- The rod pushes released parts off a gripper's fingers. A spring drives it with 6 to 10 N; the part presses it back 5 mm each cycle, up to 60 times a minute.
- Datum: the rod's rear end, z = 0.
- Guide: stainless tube, 6 H8 bore, z = 10.5 to 66. Greased; no seal.
- Rear: sits 3 deep in a 6 mm socket of the spring's holder. An M3 screw comes through the holder and reaches 5.5 into the rod.
- Front: the tip stands at z = 79.5, 11.5 ahead of the jaw tops. Users screw M3 pads onto it and must be able to hold the rod while they do.
- The rod has to be put in from the rear, through the whole tube.
- Surroundings: coolant mist and fine chips. Quantity: 1,000 a year.

Stainless rubbing on a stainless tube can gall, so the rod is 303, ground and then hard chromed 10 µm thick. The chrome gives the pair two different surfaces and resists chips.

It is ground to 5.94 h7. With the chrome it runs in the 6 H8 bore with about 0.04 of play at least, which leaves room for grease. One diameter over the whole 79.5 mm lets it pass the tube from the rear and be ground in one run. The tube supports it to within 13.5 mm of the tip.

Both ends have an M3 thread 6.5 deep: the rear one takes the holder's screw, the front one the user's pad. Two flats at the tip, 5 across and 3.5 long, take a spanner, so the pad can be tightened without twisting the rod against its rear screw. Beside the thread they leave a 1 mm wall.

CAD program (CadQuery, mm):

```python
"""Push rod."""

import cadquery as cq

EDGE = 0.3  # broken edges
RUN = 0.06  # play of the push rod in its tube before the chrome, taken off the rod
M3 = (3, 0.5)
TAP_ROOM = 3  # pitches drilled beyond a blind thread
SINK = 0.2  # chamfer at the mouth of a hole
HOUSING_H, BODY_H, GUIDE_H = 22, 36, 18.5
BODY_Z = HOUSING_H
GUIDE_Z = BODY_Z + BODY_H
FACE_Z = GUIDE_Z + GUIDE_H
PUSHER_RING = (20, 1, 21, 1.1, 4.2, 2.3, 2, 5)
TUBE_BORE = 6
ROD_D, ROD_PROUD = TUBE_BORE - RUN, 20.5
ROD_FLATS = 5
ROD_FLATS_H = 3.5
ROD_THREAD_H = 6.5  # M3 at both ends
PUSHER_RING_Z = 1.5
SPRING_CAP_T = 2
SPRING_CAP_Z = PUSHER_RING_Z + PUSHER_RING[1]
SPRING_Z = SPRING_CAP_Z + SPRING_CAP_T
SPRING_L = 14
HOLDER_FLANGE = 2
HOLDER_SOCKET_H = 3
HOLDER_TOP = SPRING_Z + SPRING_L + HOLDER_FLANGE
ROD_Z = HOLDER_TOP - HOLDER_SOCKET_H
ROD_L = FACE_Z + ROD_PROUD - ROD_Z


def tapped_hole(body, face, thread, depth):
    """A blind thread with its chamfer and the drilled room under it, in the middle of a face."""
    d, pitch = thread
    return (
        body.faces(face)
        .workplane(origin=(0, 0, 0))
        .cskHole(d, d + 2 * SINK, 90, depth)
        .faces(face)
        .workplane(origin=(0, 0, 0))
        .hole(d - pitch, depth + TAP_ROOM * pitch)
    )


rod = cq.Workplane("XY").circle(ROD_D / 2).extrude(ROD_L)
rod = rod.faces("<Z or >Z").edges().chamfer(EDGE)
for end in ("<Z", ">Z"):
    rod = tapped_hole(rod, end, M3, ROD_THREAD_H)

flats = (
    cq.Workplane("XY", origin=(0, 0, ROD_L))
    .pushPoints([(-ROD_FLATS, 0), (ROD_FLATS, 0)])
    .rect(ROD_FLATS, TUBE_BORE)
    .extrude(-ROD_FLATS_H)
)

result = rod.cut(flats)
```
